The front bearing of a hollow servomotor has to locate its rotor in both directions, so its outer race must be clamped against the shoulder behind it. The bearing is 30 × 42 × 7 mm and stands 0.1 mm proud of the aluminium face round it. That face is 70 mm across and has four M3 threads, 7 mm deep, on a 52 mm circle. The inner race, 34 mm across, turns at up to 6,000 rpm with a 33 mm shaft above it. The motor's windings start 6 mm above the bearing's face, and nothing may touch them. The axial load is small: the rotor's weight, a spring washer at the far bearing and, in either direction, up to about 150 N from the strain wave reducer that the shaft drives. Two go into each robot, so 1,000 a year.

A flat ring does this job, so I laser cut it from 2 mm DC01 and zinc plate it.

The bore is 38.5 mm. It covers 1.75 mm of the 42 mm outer race all round and stays more than 2 mm clear of the turning inner race. Outside it measures 62 mm, which leaves 3.3 mm of metal beyond the 3.4 mm screw holes and keeps it inside the 70 mm face.

The bearing must stand proud, so that the four M3 screws pull the ring onto the race before it can reach the aluminium. The present 0.1 mm isn't enough for that: a standard bearing may be up to 0.12 mm narrower than its 7 mm; it then lies 0.02 mm below the face, and a flat ring doesn't clamp it. I've therefore asked the designer of the aluminium piece to cut its face 0.1 mm lower, which leaves the bearing's seat 6.8 ± 0.05 mm deep. Every bearing then stands 0.03 to 0.25 mm proud, and the ring needs no step or shim.

Height is tight: 2 mm of plate and 1.65 mm of button head make 3.65 of the 6 mm, so 2.35 mm remain to the windings. Cap heads, 3 mm high, would leave only 1 mm.

CAD program (CadQuery, mm):

```python
"""Bearing retainer."""

import cadquery as cq

CLEAR = {3: 3.4, 4: 4.5, 5: 5.5, 6: 6.6, 8: 9, 10: 11}

RING_SHOULDER_D = 38.5
RETAINER_D = 62
RETAINER_T = 2

result = (
    cq.Workplane("XY")
    .circle(RETAINER_D / 2)
    .circle(RING_SHOULDER_D / 2)
    .polarArray(52 / 2, 0, 360, 4)
    .circle(CLEAR[3] / 2)
    .extrude(RETAINER_T)
)
```
